In the sealed box of a solar raft, a lithium pack 145 x 170 mm lies on a cooled floor while the air above it reaches about 44 °C. This part covers the top of the pack, to hold it near 36 °C, and passes on the force of a strap that must press the pack down with about 100 N. The strap is 30 mm wide, crosses the middle along the 170 mm side, and its underside is 8.5 mm above the pack. Sponge 12 mm thick already surrounds the pack's sides, flush with its top. A 6 mm lead rises 60.5 mm from the pack's centre toward one 170 mm side, and 22 mm off the middle the other way. 500 are needed a year.

The part has to insulate and act as a spring, so I use closed-cell EPDM sponge, self-adhesive and die-cut from sheet.

At 12 mm thick it is squeezed 3.5 mm under the strap. The 100 N then spreads over 30 x 170 mm, about 20 kPa, which soft sponge gives at that squeeze. The last 12 mm at each end lies on the side sponge, and does not press the pack. Heat through it is small: 0.04 W/m K x 0.0247 m² x 8 K / 12 mm = 0.7 W.

The outline is 169 x 194 mm, so it also covers the top edge of the side sponge and leaves no open joint for warm air. A 14 mm hole lets the lead and its bend through with room to spare, and keeps 17 mm of sponge to the nearest edge, enough to cut cleanly.

The model, in FreeCAD:

```python
"""Battery pad. The top of the jacket."""

import FreeCAD as App
import Part
from FreeCAD import Vector

BATTERY = (145, 170, 46)
BATTERY_R = 4
JACKET_T = 12
LEAD_HOLE = 14
POWER_Y = 48
POWER_PLUGS = {"battery": (42, -26), "panel": (42, 0), "charger": (42, 26), "left": (-42, 31), "right": (-42, 12), "switch": (-42, -9), "link": (-42, -28)}
BATTERY_LEAD = (JACKET_T - BATTERY[0] / 2, POWER_Y + POWER_PLUGS["battery"][1])

length = BATTERY[0] + 2 * JACKET_T
width = BATTERY[1] + 2 * JACKET_T

pad = Part.makeBox(length, width, JACKET_T, Vector(-length / 2, -width / 2, 0))
upright = [e for e in pad.Edges if e.BoundBox.ZLength > JACKET_T / 2]
pad = pad.makeFillet(BATTERY_R + JACKET_T, upright)
pad = pad.cut(Part.makeCylinder(LEAD_HOLE / 2, JACKET_T, Vector(*BATTERY_LEAD, 0)))

result = pad
Part.show(result)
```
